We need the piece that joins a drill chuck to a drilling machine's spindle, 3,000 a year. Measure everything from the gauge line at the spindle's face.

- Above it: a Morse 4 socket, 31.267 mm at the line, taper 1:19.254, with no drawbar. Its drift slot is 12.2 mm wide and accepts an end up to 11.9 mm thick (h13), 24.5 mm across and 24 mm long, run-out included. The piece must finish 117.0 to 117.5 mm up.
- Below it: the chuck's coaxial Jacobs 3 bore, 20.599 mm at the mouth, narrowing 0.05325 mm per mm, for a nose 30.96 mm long. The mouth sits at most 15 mm below the line.

Drilling puts 5 kN and 45 N·m through it. A 20 kN press fits the chuck; forked wedges, 2.5 mm thick together at the thin ends, remove it. A drift knocks the piece out of the spindle several times a week. Seat run-out: 0.02 mm. Expect coolant.

Two self-locking cones must share one axis and survive repeated knocks, so this is one solid turning in 16MnCr5, case-hardened, with both cones ground between the same 60° centres.

- **Tang:** 11.8 mm thick, leaving 0.2 mm a side in the slot. The flats run out in an 8 mm radius, which a 16 mm ball cutter leaves and which avoids a sharp notch.
- **Tail:** crowned at 8° for the drift. The 24.5 mm neck lies 0.9 mm a side below the cone's small end, which keeps burrs off the socket.
- **Relief:** a 30° shoulder face runs through a 3 mm radius into a 19.8 mm root. Before pressing, it leaves 3.0 mm at the chuck's mouth for the wedges and the grinding wheel, and puts that mouth 13.1 mm below the gauge line.
- **Strength:** torsion at the root is 16 × 45,000 / (π × 19.8³) = 30 MPa, low for the tough core.

Black oxide and oil protect the unground faces. The bare cones need oil in storage.

The part in build123d (millimetres):

```python
"""Arbor. z = 0 is the Morse gauge line; z runs down toward the chuck, so the tang lies at negative z."""

from math import cos, radians, sin, sqrt, tan
from build123d import *

GAUGE_D = 31.267
MORSE_TAPER = 1 / 19.254  # on the diameter
OVERHANG = 6.5  # cone ahead of the gauge line
SHANK_L = 117.5  # gauge line to the tang's end
CONE_L = 94  # gauge line to the cone's small end
TANG_D = 24.5
TANG_T = 11.8
TANG_L = 23  # the standard allows 24 at most
RUNOUT_R = 8
CROWN_ANGLE = 8
CROWN_FLAT_D = 10  # land round the rear centre hole
CROWN_R = 1
SHOULDER_ANGLE = 30
ROOT_D = 19.8  # lies behind the nose's edge
ROOT_R = 3
NOSE_D = 20.599
JACOBS_TAPER = 0.05325  # on the diameter
NOSE_L = 30.96
CHAMFER = 1
CENTRE_D = 5.3
CENTRE_ANGLE = 60
PILOT_D = 3  # wider than the standard's 2.5, for the cone wheel to run out into
PILOT_DEPTH = 5.5  # to the drill's point
POINT_ANGLE = 118
TAIL_Z = -SHANK_L
CROWN_Z = TAIL_Z + (TANG_D - CROWN_FLAT_D) / 2 * tan(radians(CROWN_ANGLE))
SHOULDER_D = GAUGE_D + OVERHANG * MORSE_TAPER
SMALL_D = GAUGE_D - CONE_L * MORSE_TAPER
NECK_Z = -CONE_L - (SMALL_D - TANG_D) / 2  # 45 degree step from cone to neck
BLEND_D = ROOT_D + 2 * ROOT_R * (1 - sin(radians(SHOULDER_ANGLE)))
BLEND_Z = OVERHANG + (SHOULDER_D - BLEND_D) / 2 * tan(radians(SHOULDER_ANGLE))
ROOT_Z = BLEND_Z + ROOT_R * cos(radians(SHOULDER_ANGLE))
NOSE_Z = ROOT_Z + sqrt(ROOT_R**2 - (ROOT_R - (NOSE_D - ROOT_D) / 2) ** 2)
FACE_Z = NOSE_Z + NOSE_L
TIP_D = NOSE_D - (NOSE_L - CHAMFER) * JACOBS_TAPER

with BuildPart() as arbor:
    # Turned body: crown, neck, Morse cone, shoulder, relief, Jacobs cone
    with BuildSketch(Plane.XZ) as section:
        with BuildLine():
            Polyline((0, TAIL_Z), (CROWN_FLAT_D / 2, TAIL_Z), (TANG_D / 2, CROWN_Z), (TANG_D / 2, NECK_Z),
                     (SMALL_D / 2, -CONE_L), (SHOULDER_D / 2, OVERHANG), (BLEND_D / 2, BLEND_Z))
            ThreePointArc((BLEND_D / 2, BLEND_Z), (ROOT_D / 2, ROOT_Z), (NOSE_D / 2, NOSE_Z))
            Polyline((NOSE_D / 2, NOSE_Z), (TIP_D / 2, FACE_Z - CHAMFER), (TIP_D / 2 - CHAMFER, FACE_Z),
                     (0, FACE_Z), (0, TAIL_Z))
        make_face()
        fillet(section.vertices().sort_by_distance((TANG_D / 2, CROWN_Z, 0))[0], CROWN_R)
    revolve(axis=Axis.Z)

    # Tang flats, each running out in a radius
    with BuildSketch(Plane.XZ):
        with Locations((TANG_T / 2, TAIL_Z + TANG_L)):
            RectangleRounded(GAUGE_D, 2 * TANG_L, RUNOUT_R, align=(Align.MIN, Align.MAX))
        mirror(about=Plane.YZ)
    extrude(amount=TANG_D, both=True, mode=Mode.SUBTRACT)

    seat = (CENTRE_D - PILOT_D) / 2 / tan(radians(CENTRE_ANGLE / 2))
    point = PILOT_D / 2 / tan(radians(POINT_ANGLE / 2))
    for z, inward in ((TAIL_Z, 1), (FACE_Z, -1)):
        with BuildSketch(Plane.XZ):
            Polygon((0, z), (CENTRE_D / 2, z), (PILOT_D / 2, z + inward * seat),
                    (PILOT_D / 2, z + inward * (PILOT_DEPTH - point)), (0, z + inward * PILOT_DEPTH), align=None)
        revolve(axis=Axis.Z, mode=Mode.SUBTRACT)

result = arbor.part
```
